In a drive unit, two parallel steel walls must stand exactly 77 mm apart, with the shaft bores in line. Four of these spacers, one near each corner, set that distance and that alignment.

1. Each wall is 12 mm thick, with a 14 mm reamed hole right through for every spacer.
2. Another spacer enters the same hole from the far side, to the same depth.
3. An M8 tie rod runs through the middle of the spacer and clamps the stack.
4. The shaft's brake can twist the walls against each other with 16 N m. The spacers stand 88 mm from the shaft.
5. The nearest edge of a wall is 12 mm from the hole's centre.
6. 1,200 a year.

Two things matter here, the length between shoulders and the fit in the holes, and both come from one turned part. The twist is small: 16 / (4 x 0.088) = 45 N on each.

The body is 20 mm in diameter, inside the wall's edge by 2 mm. At each end a spigot of 13.98 mm enters the 14 mm hole, so the walls line up without pins. Spigots are 5 mm long: two of them in a 12 mm wall leave 2 mm between, so they never meet. A turning tool with a 0.4 mm nose leaves that radius in a plain corner, and the hole's sharp edge would stop on it about 0.3 mm short of the shoulder, at either end. So each spigot has an undercut against its shoulder, 1 mm wide and 0.5 mm deep. The same radius at its foot then ends 0.1 mm inside the hole's edge, and the shoulders seat; from an undercut 0.3 mm deep it would still reach 0.1 mm past that edge. The undercut leaves 1.5 mm of wall round the bore, which is ample for 45 N, and the clamping force goes through the shoulders. The 10 mm bore gives the M8 rod 1 mm all round, so the rod clamps and never locates.

I choose 6061-T6 aluminium tube because it turns fast, and at 1,200 a year the minutes on the lathe count. Half-millimetre chamfers lead the spigots in and keep the shoulders' edges from burring.

The part in CadQuery (millimetres):

```python
"""Damper pillar."""

import cadquery as cq

HEAVY = 12
FIT = 0.02  # off the spigot's diameter, so that it slides into its hole
PILLAR_D, PILLAR_BORE, PILLAR_SPIGOT, PILLAR_SPIGOT_L, PILLAR_CHAMFER = 20, 10, 14, 5, 0.5
UNDERCUT_W, UNDERCUT_DEEP = 1, 0.5  # at each spigot's root, so that a tool's radius of up to 0.4 stays inside the hole's edge
MOTOR_Y, CLUTCH_Y, FRONT_WALL_Y, REAR_WALL_Y = BULKHEADS_Y = (266, 466, 555, 666)  # front faces of the drive unit's four walls; this spacer stands between the second and the third
PILLAR_SPANS = [b - a - HEAVY for a, b in zip(BULKHEADS_Y, BULKHEADS_Y[1:])]


def pillar_end():
    """(radius, depth) of either spigot, its undercut and its shoulder, from its end face."""
    r, spigot = PILLAR_D / 2, (PILLAR_SPIGOT - FIT) / 2
    root, start = spigot - UNDERCUT_DEEP, PILLAR_SPIGOT_L - UNDERCUT_W
    return [(spigot - PILLAR_CHAMFER, 0), (spigot, PILLAR_CHAMFER), (spigot, start), (root, start), (root, PILLAR_SPIGOT_L), (r - PILLAR_CHAMFER, PILLAR_SPIGOT_L), (r, PILLAR_SPIGOT_L + PILLAR_CHAMFER)]


span = PILLAR_SPANS[1]

end = [(PILLAR_BORE / 2, 0), *pillar_end()]
profile = [(r, z - PILLAR_SPIGOT_L) for r, z in end] + [(r, span + PILLAR_SPIGOT_L - z) for r, z in end[::-1]]

result = cq.Workplane("XZ").polyline(profile).close().revolve(360, (0, 0, 0), (0, 1, 0))
```
